The painted tail skin of a small shuttle bus, between the two wheel flares. A steel beam behind it takes real impacts.

Datum: bus middle, centre plane, road (x, y, z).
- The outside continues the flares' surface, reaching x = 2,165 at z = 560, and sweeps in under the apron above. Lower edge at z = 280.
- Side joints run from (1697, ±832, 968) to (2005, ±845, 280).
- Lamp cups at (1950, ±812, 703), 82 × 106 mm, and (2042, ±830, 484), 64 × 110 mm.
- Six 22 mm probes at z = 535, y = ±110, ±330, ±550.
- Two 16 mm wide slots for reflectors near (1826, ±810, 833).
- A grille, 1,400 × 190 mm at z = 296 to 486, laps over an air opening.
- Foam blocks on the beam support it at y = ±135 to 295 and ±600 to 700.
- Adhesive pads, 40 × 40 mm, join it to the flares from behind, two at each side joint: near (1740, ±892, 862) and (2002, ±860, 387).
- People lean on it. Sun, −10 to 40 °C.
- 100 a year.

One hundred large, doubly curved skins a year suit thermoforming: one mould, no press. The skin is ABS, 7 mm thick, which spans the 305 mm between foam blocks. Forming thins the sheet, so it starts at 8 mm; the corners, which slope about 40° to the pull, still come out near 8 × sin 40° = 5 mm, not the 7 mm drawn. It is trimmed and painted.

Everything follows from one direction of pull, outward and tilted 14° up. Along it, both the upright face and the sweep under the apron leave the mould without undercut, although the lower edge tucks in. Outline and openings are all cut along that same line, so the cups and probes can be slid in from outside.

The grille opening is 18 mm smaller all round than the grille, which leaves a ledge to bond it to. The side edges stop 7 to 8 mm short of the flares, as a gap of 2 to 3 mm would be too small for growth in the sun. At 70 °C, 50 K above the workshop, each half of the skin grows by 850 × 0.00009 × 50 = 3.8 mm sideways. Lengthways, the 960 mm from the skin's face to the middle of the soft pads that hold the flare grow by 960 × 0.00009 × 50 = 4.3 mm. Across the joint, which slants at about 45°, that closes 0.7 × (3.8 + 4.3) = 5.7 mm. About 2 mm stay open. The width of the joint is taken from this skin: 7 to 10 mm of it remain beside the lower lamp cups, and the small ledge glued on under each of these cups ends about 2 mm from the edge.

The skin has no bolt holes. It is bonded to the foam and to pads behind the flares' edges, which is its weak point: a knock can tear it off. The wide joint adds to that: the middle of each pad lies 6.5 mm outside the skin's edge, so the pad holds only 20 − 6.5 = 13.5 mm of skin, where a narrow joint would give it 18.6 mm.

The model, in build123d:

```python
"""Bumper, in the frame of its pull: x is the bus's y, y points up and leans 14 degrees toward the bus's middle, z points outward along the pull.
The origin lies at (1795, 0, 449) from the bus's datum."""

import math
from functools import cache
from build123d import *

LENGTH, WIDTH, HEIGHT = 4330, 2060, 2630
SIDES = (-1, 1)
WALL = 5
FLARE_WALL = 6
BUMPER_WALL = 7
CABIN_X, CABIN_Y = 2132, 1002
NOSE_Z, WAIST_Z = 1060, 1000
NOSE_R, TUMBLEHOME_R, CAMBER_R = 2240, 6800, 10800
BUMPER_Z, BUMPER_R, FLARE_Z, FLARE_R = 560, 1800, 850, 6000
SILL_Z = 280
CUPS = {"upper": ((1950, -812, 703), 41, 53), "lower": ((2042, -830, 484), 32, 55)}  # place, half width, half height
PROBE_D = 22
PROBES = [(x, s * y, 535) for s in SIDES for x, y in ((2164, 110), (2163, 330), (2149, 550))]
SLIT, SLIT_W = [(1785, -840, 858), (1866, -780, 808)], 16
GRILLE_Y = 700
GRILLE_Z = (296, 486)
NOSE_LIDAR, ARM_SLOT_X, ARM_SLOT = (2150, 400, 660), 2104, (120, 22)
BUMPER_SEAM = [(1697, -832, 968), (1740, -892, 862), (1826, -897, 768), (1903, -895, 688), (1962, -892, 605), (1990, -881, 496), (2002, -860, 387),
               (2005, -845, SILL_Z)]
FLARE_ROWS = [(1040, -1000, 200, 835, -1000, 200, 765, -955, 200, 0.05), (1040, -1010, 390, 828, -1012, 390, 765, -972, 390, 0.05),
              (1070, -1020, 530, 862, -1024, 590, 785, -985, 615, 0.05), (1140, -1025, 630, 975, -1030, 780, 900, -994, 845, 0.05),
              (1240, -1025, 690, 1150, -1028, 908, 1105, -985, 1005, 0.05), (1350, -1025, 700, 1355, -1025, 952, 1335, -958, 1062, 0.05),
              (1450, -1020, 640, 1545, -1015, 918, 1535, -912, 1032, 0.06), (1530, -1010, 520, 1700, -995, 830, 1695, -850, 955, 0.10),
              (1620, -995, 370, 1825, -965, 725, 1812, -778, 884, 0.17), (1745, -960, 220, 1935, -915, 660, 1900, -695, 824, 0.17),
              (1930, -890, 190, 2030, -835, 622, 1972, -590, 774, 0.10), (2070, -710, 190, 2110, -690, 600, 2035, -460, 730, 0.06),
              (2120, -480, 190, 2155, -480, 588, 2078, -310, 702, 0.05), (2128, -240, 190, 2164, -240, 582, 2096, -155, 687, 0.05),
              (2128, 0, 190, 2165, 0, 580, 2100, 0, 683, 0.05)]
FLARE_STEPS = (-1, -0.6, -0.31, -0.14, -0.052, 0, 0.058, 0.17, 0.4, 0.8, 1.3)


def pull(normal, along, depth):
    """The plane that a panel is drawn from and trimmed in: its own XY."""
    normal = Vector(normal).normalized()
    return Plane(normal * depth, Vector(along) - normal * normal.dot(Vector(along)), normal)


ACROSS = (0, 1, 0)
UP = (0, 0, 1)
BUMPER_PULL = pull((1, 0, 0.25), ACROSS, 1850)


def cabin(x, y, z):
    """1 on the cabin: a rounded box with raked ends, tumblehome and a cambered roof."""
    half_length = CABIN_X - (min(z, 2800) - NOSE_Z) ** 2 / (2 * NOSE_R)
    half_width = CABIN_Y - (z - WAIST_Z) ** 2 / (2 * TUMBLEHOME_R)
    return abs(x / half_length) ** 5 + abs(y / half_width) ** 2.4 + abs(z / (HEIGHT - x * x / (2 * CAMBER_R))) ** 28


def skirt(x, y, z):
    """1 on the upright faces of flares and bumpers."""
    half_length = LENGTH / 2 - (z - BUMPER_Z) ** 2 / (2 * BUMPER_R)
    half_width = WIDTH / 2 - (z - FLARE_Z) ** 2 / (2 * FLARE_R)
    return abs(x / half_length) ** 9 + abs(y / half_width) ** 4.5


def slope(surface, point):
    x, y, z = point
    return Vector(*(math.log(surface(x + i, y + j, z + k) / surface(x - i, y - j, z - k)) / 2 for i, j, k in ((1, 0, 0), (0, 1, 0), (0, 0, 1))))


def on(surface, point, lift=0):
    """The place on the surface next to the point, lifted along the normal."""
    point = Vector(point)
    for _ in range(5):
        rise = slope(surface, point)
        point -= rise * (math.log(surface(*point)) / rise.dot(rise))
    return point + rise.normalized() * lift


def halved(rows):
    """The rows with one more between each two, on a fair curve."""
    beyond = lambda a, b, c: [3 * u - 3 * v + w for u, v, w in zip(a, b, c)]
    wide = [beyond(*rows[:3]), *rows, beyond(*rows[:-4:-1])]
    middles = [tuple((9 * (b + c) - a - d) / 16 for a, b, c, d in zip(*wide[k:k + 4])) for k in range(len(rows) - 1)]
    return [row for two in zip(rows, middles) for row in two] + [rows[-1]]


def faired(rows):
    """Twice as many rows, with the corners cut."""
    rows = halved(rows)
    return [rows[0], *(tuple((u + 4 * v + w) / 6 for u, v, w in zip(*rows[k:k + 3])) for k in range(len(rows) - 2)), rows[-1]]


def both_sides(line):
    """A line that ends on the centre plane, carried on to the right side."""
    return [*line, *[(x, -y, z) for x, y, z in line[-2::-1]]]


@cache
def flare_ribs():
    """Sections of the band that runs over one wheel, round the bumper and over the other."""
    left = []
    for row in faired(FLARE_ROWS):
        foot, crease, root = Vector(row[:3]), on(skirt, row[3:6]), on(cabin, row[6:9], -WALL - 2)
        shares = [((math.hypot(t, row[9]) - t) / 2, (math.hypot(t, row[9]) + t) / 2) for t in FLARE_STEPS]
        left.append([on(skirt, crease + (foot - crease) * down) + (root - crease) * up for down, up in shares])
    grid = left + [[Vector(p.X, -p.Y, p.Z) for p in rib] for rib in left[-2::-1]]
    near = lambda items, k: (items[max(k - 1, 0)], items[k], items[min(k + 1, len(items) - 1)])
    tangent = lambda a, b, c: (b - a) * ((c - b).length ** 2 + 1e-6) + (c - b) * ((b - a).length ** 2 + 1e-6)
    return [[(p, tangent(*(other[j] for other in near(grid, i))).normalized().cross(tangent(*near(rib, j)).normalized()).normalized())
             for j, p in enumerate(rib)] for i, rib in enumerate(grid)]


def handles(points):
    """The Bezier points of the fair curve through these points."""
    lines = []
    for values in zip(*points):
        rates = [0] * len(values)
        for _ in range(16):
            inside = [(3 * (c - a) - p - q) / 4 for a, c, p, q in zip(values, values[2:], rates, rates[2:])]
            rates = [2 * (values[1] - values[0]) - inside[0], *inside, 2 * (values[-1] - values[-2]) - inside[-1]]
        lines.append([value + rate * k / 3 for value, rate in zip(values, rates) for k in (-1, 0, 1)][1:-1])
    return list(zip(*lines))


@cache
def net(ribs, lift):
    rows = [handles([tuple(p + n * lift) for p, n in rib]) for rib in ribs()]
    return [handles(column) for column in zip(*rows)]


def patches(grid):
    return [Face.make_bezier_surface([list(row[j:j + 4]) for row in grid[i:i + 4]]) for i in range(0, len(grid) - 1, 3) for j in range(0, len(grid[0]) - 1, 3)]


def shell(ribs, layer, plane, box, floor=0):
    """A layer of skin, lofted through the ribs, as far as it lies over a box in the plane."""
    frame = [(*axis, -axis.dot(plane.origin)) for axis in (plane.x_dir, plane.y_dir, plane.z_dir)]
    grids = [[[tuple(a * x + b * y + c * z + d for a, b, c, d in frame) for x, y, z in row] for row in net(ribs, lift)] for lift in layer]
    over = [(i, j) for i, row in enumerate(grids[0]) for j, (x, y, z) in enumerate(row)
            if box.min.X - 60 < x < box.max.X + 60 and box.min.Y - 60 < y < box.max.Y + 60 and z > floor]
    rows, columns = (slice(min(k) // 3 * 3, max(k) // 3 * 3 + 4) for k in zip(*over))
    grids = [[row[columns] for row in grid[rows]] for grid in grids]
    rims = [[grid[k] for grid in turned] for turned in (grids, [list(zip(*grid)) for grid in grids]) for k in (0, -1)]
    return Solid(Shell([face for grid in grids + rims for face in patches(grid)])).fix()


def panel(ribs, layer, plane, trim):
    """The skin over a trim sketch, with its edges cut along the pull."""
    with BuildPart() as part:
        add(shell(ribs, layer, plane, trim.sketch.bounding_box()), clean=False)
        extrude(trim.sketch, amount=WIDTH / 2, dir=UP, mode=Mode.INTERSECT, clean=False)
    return part.part


@cache
def flare_surface():
    return Shell(patches(net(flare_ribs, 0)))


def flare_spot(point):
    """The place on flare or bumper next to the point, and the normal there."""
    near = sorted(flare_surface().faces(), key=lambda face: (face.position_at(0.5, 0.5) - Vector(point)).length)[:12]
    face = min(near, key=lambda face: face.distance_to(point))
    spot = face.closest_points(Vertex(*point))[0]
    normal = face.normal_at(spot)
    return spot, normal * math.copysign(1, normal.dot(spot))


def on_flare(point, lift=0):
    spot, normal = flare_spot(point)
    return spot + normal * lift


def moved(line, x=0, y=0, z=0):
    return [Vector(p) + Vector(x, y, z) for p in line]


def flipped(line):
    return [(x, -y, z) for x, y, z in line[::-1]]


def outline(plane, *lines, radius=0):
    """The face inside these lines, seen along a pull; straight edges join their ends."""
    flat = [[Vector(*tuple(plane.to_local_coords(Vector(p)))[:2]) for p in line] for line in lines]
    edges = []
    for line, after in zip(flat, flat[1:] + flat[:1]):
        meets = (line[-1] - after[0]).length < 3
        if len(line) > 1:
            edges.append(Edge.make_spline(line[:-1] + [after[0] if meets else line[-1]]))
        if not meets:
            edges.append(Edge.make_line(line[-1], after[0]))
    if radius:
        short = [edge.trim(radius / edge.length, 1 - radius / edge.length) for edge in edges]
        edges = [e for a, b, whole in zip(short, short[1:] + short[:1], edges) for e in (a, Edge.make_bezier(a @ 1, whole @ 1, b @ 0))]
    face = Face(Wire(edges))
    return face if face.normal_at().Z > 0 else -face


def bumper_seam(shift):
    return [on_flare(p, -FLARE_WALL) for p in moved(halved(BUMPER_SEAM), shift, shift)]


def seen(plane, points):
    return [tuple(plane.to_local_coords(Vector(p)))[:2] for p in points]


def slit(ends, play):
    a, b = map(Vector, seen(BUMPER_PULL, ends))
    return SlotCenterPoint((a + b) / 2, b, SLIT_W - play, mode=Mode.PRIVATE)


def grille_outline(plane, inset):
    low, high = GRILLE_Z[0] + inset, GRILLE_Z[1] - inset
    lines = [both_sides([on(skirt, (2150 - 60 * k ** 4, -k * (GRILLE_Y - inset), z)) for k in (1, 0.85, 0.6, 0.3, 0)]) for z in (low, high)]
    return outline(plane, lines[0], lines[1][::-1], radius=25)


nose = False

seam = bumper_seam(4.6)  # the flares end at -1, which leaves 7 to 8 mm for growth in the sun
tuck = both_sides([seam[0], *[rib[-2][0] * 0.36 + rib[-1][0] * 0.64 for rib in flare_ribs()[15:29]]])
foot = both_sides([seam[-1], *[on(skirt, (x, y, SILL_Z)) for x, y in ((2055, -785), (2095, -700), (2125, -570), (2140, -400), (2143, -200), (2143, 0))]])
with BuildSketch() as trim:
    add(outline(BUMPER_PULL, seam, foot, flipped(seam), tuck[::-1]))
    for place, half_width, half_height in CUPS.values():
        with Locations(seen(BUMPER_PULL, [place, *flipped([place])])):
            Ellipse(half_width, half_height, mode=Mode.SUBTRACT)
    with Locations(seen(BUMPER_PULL, PROBES)):
        Circle(PROBE_D / 2, mode=Mode.SUBTRACT)
    add([slit(SLIT, 0), slit(flipped(SLIT), 0), grille_outline(BUMPER_PULL, 18)], mode=Mode.SUBTRACT)
    if nose:
        with Locations(seen(BUMPER_PULL, [(ARM_SLOT_X, s * NOSE_LIDAR[1], NOSE_LIDAR[2] + 1) for s in SIDES])):
            RectangleRounded(*ARM_SLOT, 6, mode=Mode.SUBTRACT)

result = panel(flare_ribs, (-BUMPER_WALL, 0), BUMPER_PULL, trim)
```
